- Lets an operator see the moving picker inside a machine without opening it.
- Fits an opening of 74 x 111 mm in a moulded front, whose wall is 2.5 mm thick. Datum: the middle of the opening, and the front's outer face.
- Behind the wall, four moulded pegs of 3 mm stand at x = ±42, y = ±45. They are there to hold the pane.
- Flat room behind the wall: 115 wide, 130 high.
- It gets touched, wiped and knocked by hands and cartridges. The inside should look dark unless lit.
- 2,000 a year.

A pane that gets knocked calls for polycarbonate rather than acrylic, and a smoked grade keeps the inside dark. It is moulded in a polished tool.

The pane is stepped. A block of 73.5 x 110.5 mm fills the opening with a gap of 0.25 all round, and its face lies 1 mm behind the front's, so that hands and cloths meet the frame first. Behind it a flange, 92 x 117 and 1.5 mm thick, rests against the back of the wall. A push from outside therefore goes into the pegs' heads, and a push from inside into the wall.

The flange is widest at the sides, 9 mm beyond the opening, because the pegs stand there. Its four holes are 3.4 mm, which gives the 3 mm pegs room for moulding tolerance before their ends are formed over with heat. The gate sits on the flange's edge, out of sight.

The part in OpenSCAD (millimetres):

```openscad
// Window.

$fn = 96;

SKIN = 2.5;
PANE_W = 74;
PANE_T = 1.5;
WINDOW_H = 111;
WINDOW_STAKES = [for (x = [-42, 42], z = [-45, 45]) [x, z]];
STAKE_D = 3;

height = WINDOW_H;
stakes = WINDOW_STAKES;
eps = 0.01;

module pane() {
    // sunk into the flange by eps
    translate([0, 0, -SKIN - eps])
        linear_extrude(SKIN - 1 + eps)
            square([PANE_W - 0.5, height - 0.5], center = true);
}

module flange() {
    x = max([for (s = stakes) s[0]]);
    z = max([for (s = stakes) s[1]]);

    translate([0, 0, -SKIN - PANE_T])
        linear_extrude(PANE_T)
            difference() {
                offset(r = 2)
                    offset(delta = -2)
                        square([max(2 * x + 8, 44), max(2 * z + 8, height + 6)], center = true);
                for (s = stakes)
                    translate(s)
                        circle(d = STAKE_D + 0.4);
            }
}

union() {
    pane();
    flange();
}
```
